On a pump shaft, a strong two-pole motor magnet sits between two steel rings that belong to the magnetic bearings. A collar fills the space on each side of the magnet.

- Shaft: steel, Ø34.04 mm, 22,020 rpm.
- The collar holds magnet and bearing ring 18 mm apart, face to face.
- The magnet's field must not be led along the shaft's surface into the bearing ring.
- The bearing ring is ground to Ø48 mm after everything is on the shaft. The wheel must be able to run past its edge.
- The finished shaft is lowered through a Ø50 mm bearing.
- Temperature: up to 110 °C, from assembly at 20 °C. The collar must stay tight at speed.
- Atmosphere: nitrogen with traces of corrosive gas.
- Needed: two per pump, 800 a year.

Plain steel here would carry the motor magnet's field straight to the bearing ring. I use 316LN, a stainless steel that stays non-magnetic and stands up to the gas. The part is a turned ring, 18 mm long.

The bore is Ø34.00, so the collar is shrunk on 0.04 mm tight. Two things eat into that. Stainless steel grows more than the shaft: 34 x 90 K x 4e-6 = 0.012 mm at 110 °C. Speed opens the bore by another 0.004 mm or so. More than half the grip is left.

The outside is Ø47, which puts it 0.5 mm below the bearing ring all round. The grinding wheel can finish that ring's full width without touching the collar, and the collar passes the Ø50 bearing easily.

The part in build123d (millimetres):

```python
"""Long collar."""

from build123d import *

TARGET_R = 24
SHAFT_R = 17
LONG_GAP = 22
OVERHANG = 2


def turned(*points, mode=Mode.ADD):
    """Revolves an outline of (radius, z) or (radius, z, fillet) about z."""
    with BuildSketch(Plane.XZ) as outline:
        Polygon(*[p[:2] for p in points], align=None)
        for r, z, radius in (p for p in points if len(p) == 3):
            fillet(outline.vertices().sort_by_distance((r, z, 0))[0], radius)
    revolve(outline.sketch, Axis.Z, mode=mode)


def band(r0, r1, z0, z1, mode=Mode.ADD):
    turned((r0, z0), (r1, z0), (r1, z1), (r0, z1), mode=mode)


r0 = SHAFT_R
r1 = TARGET_R - 0.5
height = LONG_GAP - 2 * OVERHANG

with BuildPart() as piece:
    band(r0, r1, 0, height)

result = piece.part
```
